Behind each of an aircraft's two fins stands a fixed upright blade that adds side area. Its frame will be covered with film on both faces. With x forward and z up from the ground, the fin's hollow tail ends at x -432. Two cross-webs inside it, each 3 mm thick and centred at x -430.5 and -385, can be slotted at z 180 and 375 to hold the blade. The blade should offer about 0.08 m² and stay between z 75 and 505 and ahead of x -660. Side wind at 15 m/s puts about 13 N on it. The right-hand one also carries a 40 g aerial rod bonded to its rear edge at z 408. Twelve are wanted each year.

A flat blade needs only a flat frame, so I laser-cut it in one piece from 4 mm plywood, tongues included. No joint is left between the blade and what holds it.

The blade measures 193 x 415 mm, or 0.080 m², and starts at x -452. Two tongues 18 mm high run 68.5 mm forward from it through both webs. Gripped at two places 45 mm apart, they cannot pivot.

The tongues are stressed most where they enter the fin. 13 N at 117 mm gives about 1,520 N mm. The upper tongue takes 56% of it on 48 mm³: 18 MPa. Three-ply birch of 4 mm bears about 65 MPa along its face grain but only about 10 across it, so the frame must be cut with the face grain running forward, along the tongues. The upright rims then bend across the grain, but above the upper bar each sees only about 100 N mm on 24 mm³: 4 MPa. That is the smaller margin, about 2.4 against 3.6 in the tongue.

The tongues continue across the blade as 18 mm bars. With a 9 mm rim and a 6 mm bar midway between them they leave four windows, so the film has support at most 104 mm apart in height. The windows' corners have a 14 mm radius to stiffen the frame against racking.

The model, in CadQuery:

```python
"""Blade frame, drawn lying flat: x is the brief's x, y is its height z, and the thickness is centred on z = 0. Face grain along x."""

import cadquery as cq

BLADE_X, BLADE_Z, BLADE_T, BLADE_RIM = (-645, -452), (82, 497), 4, 9
TIES_Z, TIE_H, FIN_WEBS, FIN_WEB_T = (180, 375), 18, (-430.5, -385), 3


def box_between(xs, ys, radius):
    return (
        cq.Workplane("XY", origin=(sum(xs) / 2, sum(ys) / 2, 0))
        .box(xs[1] - xs[0], ys[1] - ys[0], BLADE_T)
        .edges("|Z")
        .fillet(radius)
    )


(x0, x1), (z0, z1) = BLADE_X, BLADE_Z
ties = (
    cq.Workplane("XY")
    .pushPoints([(x1, z) for z in TIES_Z])
    .box(FIN_WEBS[1] + FIN_WEB_T / 2 - x1, TIE_H, BLADE_T, centered=(False, True, True))
)
frame = box_between(BLADE_X, BLADE_Z, 2).union(ties)

levels = [z0 + BLADE_RIM - 3, TIES_Z[0], sum(TIES_Z) / 2, TIES_Z[1], z1 - BLADE_RIM + 3]
bar = lambda z: TIE_H / 2 if z in TIES_Z else 3
for low, high in zip(levels, levels[1:]):
    frame = frame.cut(box_between((x0 + BLADE_RIM, x1 - BLADE_RIM), (low + bar(low), high - bar(high)), 14))

result = frame
```
